Half of a pool robot's scrubbing roller needs a core.

- Soft sleeves and a foam ring, 162 mm long in all, are stretched onto it; they are made for a seat 60 mm across.
- A fitting closes each end. It butts on the end face and enters the bore by 16 mm; its skirt will be made to suit the bore.
- The outer fitting drives. It has one key, 5.9 mm wide and 4.8 long from the end face, reaching out to radius 29.3.
- Worst torque, with the roller blocked: 2.6 N m.
- Always flooded with chlorinated water, so both sides must resist it.
- 80,000 a year, at the lowest cost per piece.

The shape is the same all along, so a mould would buy nothing. I saw it from extruded PVC pipe, which pool water doesn't attack.

- Outside 60 mm for the sleeves, length 162 mm to fill them exactly.
- The wall is 2 mm. The key reaches to radius 29.3, so it meets 1.3 mm of the wall's thickness and stays hidden under the sleeves.
- One notch in the driven end takes the key: 6 mm wide and 8 deep with a round bottom. Its straight flanks run 5 mm, just past the key's 4.8.
- The torque puts 2.6 N m / 0.0287 m = 91 N on the notch's flank. Over 1.3 x 4.8 mm that is about 15 MPa, which PVC bears even if the fitting's joint gives no help.
- The other end is sawn square and left plain.

The model, in CadQuery:

```python
"""Rear tube."""

import cadquery as cq

REAR_TUBE_D = 60
ROLLER_FROM, ROLLER_TO = 6, 168
TUBE_WALL = 2
NOTCH_W, NOTCH_L = 6, 8  # takes the outer fitting's key
REAR_TUBE_L = ROLLER_TO - ROLLER_FROM
d = REAR_TUBE_D
length = REAR_TUBE_L

tube = cq.Workplane("XY").circle(d / 2).circle(d / 2 - TUBE_WALL).extrude(length)
notch = (
    cq.Workplane("YZ", origin=(0, 0, length))
    .slot2D(2 * NOTCH_L, NOTCH_W, 90)
    .extrude(d)
)

result = tube.cut(notch)
```
